One screw is to serve two joints in a titanium instrument for cryostats, two pieces in each, so 1,200 a year.

First joint: it holds a cover 0.3 mm thick with a 1.7 mm hole. Below the cover's seat the housing has a plain 2 mm mouth, 1 mm deep, then an M1.6 thread to 4.5 mm. The head has 0.8 mm of height before it would stand out.

Second joint: it clamps a drive frame through a 1.2 mm ledge with a 1.7 mm hole. The frame is 3.5 mm thick and threaded M1.6 right through, and wires pass in front of it. The head sits in a round well of 3.4 mm. The load here is under 10 N.

Expect 4 K, high vacuum, 30 T and no lubricant.

Both joints offer flat seats, so a cheese head suits both. At 3.2 mm across it drops into the 3.4 mm well and bears on a wide ring round the 1.7 mm hole. At 0.8 mm high it ends flush over the cover.

A length of 3.5 mm also fits both. Under the cover it reaches 3.2 mm in, with 2.2 mm in the thread, about six turns. Through the ledge it enters the frame by 2.3 mm and stays 1.2 mm short of the wires in front.

Beryllium copper does not gall in dry titanium and is not magnetic. The screw is turned, threaded to within 0.9 mm of the head, and sawn with a slot 0.4 mm wide and 0.35 mm deep. A 0.2 mm chamfer starts it in the thread.

The part in build123d (millimetres):

```python
"""Strip screw."""

from build123d import *

EDGE = 0.2
M16 = 1.6
STRIP_SCREW = dict(d=M16, length=3.5, head_d=3.2, head_h=0.8, slot_w=0.4, slot_h=0.35)   # also holds the frame
ON_TOP = (Align.CENTER, Align.CENTER, Align.MIN)
BELOW = (Align.CENTER, Align.CENTER, Align.MAX)


def slotted_screw(d, length, head_d, head_h, slot_w, slot_h, countersunk=False):
    """The origin lies under the head, and the shank points to -z."""
    with BuildPart() as screw:
        Cylinder(head_d / 2, head_h, align=ON_TOP)
        if countersunk:
            chamfer(screw.edges().sort_by(Axis.Z)[0], (head_d - d) / 2)
        Cylinder(d / 2, length, align=BELOW)
        chamfer(screw.edges().sort_by(Axis.Z)[0], EDGE)
        with Locations((0, 0, head_h)):
            Box(2 * head_d, slot_w, slot_h, align=BELOW, mode=Mode.SUBTRACT)
    return screw.part


result = slotted_screw(**STRIP_SCREW)
```
